- Locks the adjusting cap of an air-driven valve. One turn of the cap changes the valve's lift by 1 mm, and the lift is only 0.5 mm, so the cap must not creep.
- Datum: the rim of the valve's cylinder, a flat face from 32.6 to 35.4 mm in diameter. The cylinder is 36 mm outside.
- The aluminium cap stands up out of the rim by 8 mm, with an M32 × 1 male thread. While this part is tightened, a pin spanner holds the cap from above, so the second tool has to come from the side.
- Spring and air push the cap outward, with up to 477 N (7.6 bar on 628 mm²), at every pulse.
- Dry air, beside a valve block at 180 °C.
- Yearly need: 80.

A ring on the cap's own thread, tightened against the cylinder's rim, holds the cap at any angle, as a fine setting needs. It pulls the cap outward, the same way as spring and air, so locking doesn't shift the thread to its other flank and change the lift.

The ring is 4 mm thick. That gives more than three full turns of thread and leaves 4 mm of the cap standing above it.

It is 39 mm across, with two flats 36 mm apart for an open spanner from the side. Each flat is 15 mm long. At 36 mm they stay outside the rim's 35.4 mm face, so the ring bears all the way round, and 2 mm of wall remains over the thread.

I turn it from 303 stainless, which machines freely, and mill the flats. On the cap's aluminium thread it is less likely to seize than on stainless. Both ends of the bore are chamfered, so either face can go down.

The part in build123d (millimetres):

```python
"""Cap lock ring."""

from collections import namedtuple
from build123d import *

Actuator = namedtuple("Actuator", "outside thread reach bore stem pocket floor ring_z spring_foot piston_top rim spring_head stroke")
PULSE = Actuator(outside=36, thread=32, reach=6.5, bore=30, stem=10, pocket=21,
                 floor=32, ring_z=36, spring_foot=38, piston_top=41, rim=52, spring_head=57, stroke=0.5)
LOCK_RING = (39, 4)
LOCK_FLATS = 36


def outline(*points):
    """A polygon; a third number rounds that corner."""
    with BuildSketch() as sketch:
        Polygon(*[p[:2] for p in points], align=None)
        for u, v, radius in (p for p in points if len(p) == 3):
            fillet(sketch.vertices().sort_by_distance((u, v, 0))[0], radius)
    return sketch.sketch


def oblong(wide, high, radius=0, centre=(0, 0)):
    with BuildSketch() as sketch:
        with Locations(centre):
            RectangleRounded(wide, high, radius) if radius else Rectangle(wide, high)
    return sketch.sketch


def pad(sketch, start, end, plane=Plane.XY, mode=Mode.ADD):
    """Extrudes a sketch between two heights over a plane."""
    extrude(plane.offset(start) * sketch, end - start, dir=plane.z_dir, mode=mode)


def turned(*profile, mode=Mode.ADD):
    """Revolves a profile of (diameter, z) about z."""
    revolve(Plane.XZ * outline(*[(d / 2, *rest) for d, *rest in profile]), Axis.Z, mode=mode)


(d, high), bore = LOCK_RING, PULSE.thread
with BuildPart() as lock:
    turned((bore + 0.6, 0), (d - 0.6, 0), (d, 0.3), (d, high - 0.3), (d - 0.6, high), (bore + 0.6, high), (bore, high - 0.3), (bore, 0.3))
    pad(oblong(d + 2, LOCK_FLATS), 0, high, mode=Mode.INTERSECT)

result = lock.part
```
